- Job: the middle of a quad's steering tie rod. It joins two threaded end fittings and is turned on the vehicle to change the rod's length.
- Datum: the bar's midpoint. The end faces lie 167 mm either side of it.
- Each end takes an M10 x 1.25 shank, right-hand at one end and left-hand at the other. The shanks reach 27 mm in as shipped, 28 mm at most and 17 mm at least.
- A jam nut, 14 mm across flats, is tightened against each end face to 30 N m.
- The mechanic has only 14 mm spanners.
- Load: 1,500 N push and pull along the axis, with a margin of 1.5 against yield and buckling. The rod pivots on centres up to 426 mm apart.
- Mud, hosing and outdoor storage.
- 50,000 a year.

The 14 mm spanner settles the stock: bright C45 hexagon, sawn to length, with no flats to mill. Each end is faced, turned, drilled and tapped on a lathe, and the bar is zinc plated and yellow passivated.

The ends are turned to 13.8 mm for 48 mm, just under the flats, so that the corners come off and the nut meets a full round face. Around the thread that leaves a 1.9 mm wall and 71 mm² of steel, so 1,500 N gives 21 MPa. The jam nut loads it far more: 30 N m on a dry M10 thread, at a nut factor of 0.2, clamps with about 15 kN. With the 1,500 N on top that makes 232 MPa, against a yield of about 500 MPa for cold-drawn C45, a margin of 2.1. As a 426 mm strut the hexagon would buckle at about 26 kN. The thinner shanks lower that, but the bar isn't the weak link.

The thread is 32 mm deep, 4 mm more than the deepest shank needs. The drill goes to 37 mm, which gives the tap's lead four pitches to run into. The chamfers are small, 0.2 mm outside and 0.1 mm at the mouth, because the nut needs all of that narrow face.

The part in OpenSCAD (millimetres):

```openscad
// Bar. Hexagon for the spanner, with round ends; the hole at -z is tapped right-hand, the one at +z left-hand.

$fn = 96;

THREAD = 10;
BAR_L = 334;
HEX_L = 238;
HEX_AF = 14;
ROUND_D = 13.8;
HEX_CHAMFER = 30;
END_CHAMFER = 0.2;
TAP_DRILL = 8.8;
DRILL_DEPTH = 37;
TAP_DEPTH = 32;
DRILL_POINT = 140;
MOUTH_CHAMFER = 0.1;
TOOL_R = 0.4;

eps = 0.01;
end = BAR_L / 2;
r = THREAD / 2;

module turned() {
    // Centre of the tool radius between hexagon chamfer and round end
    tool = [ROUND_D / 2 + TOOL_R, HEX_L / 2 + TOOL_R * tan((90 - HEX_CHAMFER) / 2)];
    steps = 12;

    profile = concat(
        [[ROUND_D / 2 + 2, HEX_L / 2 - 2 * tan(HEX_CHAMFER)]],
        [for (i = [0 : steps])
            let (a = 270 - HEX_CHAMFER - i * (90 - HEX_CHAMFER) / steps)
            tool + TOOL_R * [cos(a), sin(a)]],
        [[ROUND_D / 2, end - END_CHAMFER], [ROUND_D / 2 - END_CHAMFER, end], [0, end]]
    );

    rotate_extrude()
        polygon(concat(
            profile,
            [for (i = [len(profile) - 1 : -1 : 0]) [profile[i][0], -profile[i][1]]]
        ));
}

// Blind tapped hole
module tapped_hole() {
    rotate_extrude()
        polygon([
            [0, end + eps],
            [r + MOUTH_CHAMFER + eps, end + eps],
            [r, end - MOUTH_CHAMFER],
            [r, end - TAP_DEPTH],
            [TAP_DRILL / 2, end - TAP_DEPTH],
            [TAP_DRILL / 2, end - DRILL_DEPTH],
            [0, end - DRILL_DEPTH - TAP_DRILL / 2 / tan(DRILL_POINT / 2)]
        ]);
}

module bar() {
    difference() {
        intersection() {
            cylinder(d = HEX_AF / cos(30), h = BAR_L + 2 * eps, center = true, $fn = 6);
            turned();
        }
        tapped_hole();
        mirror([0, 0, 1]) tapped_hole();
    }
}

bar();
```
